The friction ring of a small robot brake is pressed with 85 N against a fixed plate, which has to take up to 0.85 Nm from it. The ring spans diameters 36 to 48.4 mm. Three posts, 3.8 mm across with M2 screws through them, end level with the ring's face on a 52.8 mm circle, 120° apart, and carry the plate; a circuit board, cut away round the one screw head that it would meet, lies 1.75 mm behind that face and the housing's bore is 58 mm. After the brake is closed, a hub 39.6 mm across must still pass through the middle. Dry indoor use, 1,500 brakes a year.

This is a flat washer with three holes, so it is laser cut from DC01 sheet. Both faces are ground, because the ring needs a flat partner, and the plate is nickel plated.

The 40.6 mm bore lets the hub through with 0.5 all round. The ring then bears on diameters 40.6 to 48.4, a band 3.9 mm wide. The outside is 57.5, which clears the housing and leaves 1.2 mm of metal outside the screw holes. Those are 2.35 across, small enough for the posts' ends to bear round them.

At 1.2 mm thick the plate stays 0.55 clear of the board. Each screw holds 85/3 = 28 N of spring force, and the torque adds 0.85/0.0264/3 = 11 N sideways.

CAD program (build123d, mm):

```python
"""Counterplate."""

from build123d import *

brake_plate_t = 1.2
brake_plate_d = 57.5
laser_play = 0.35
brake_r = 26.4
brake_screw_angles = (90, 210, 330)
arm_tip_d = 39.6
counterplate_bore = arm_tip_d + 1


def spot(angle, along, across=0, z=0):
    """A place so far along a direction and so far across it, with its x axis in that direction."""
    return Rot(0, 0, angle) * Pos(along, across, z)


def around(r, angles, z=0):
    return [spot(a, r, 0, z) for a in angles]


with BuildPart() as plate:
    with BuildSketch():
        Circle(brake_plate_d / 2)
        Circle(counterplate_bore / 2, mode=Mode.SUBTRACT)
        with Locations(*around(brake_r, brake_screw_angles)):
            Circle((2 + laser_play) / 2, mode=Mode.SUBTRACT)
    extrude(amount=brake_plate_t)

result = plate.part
```
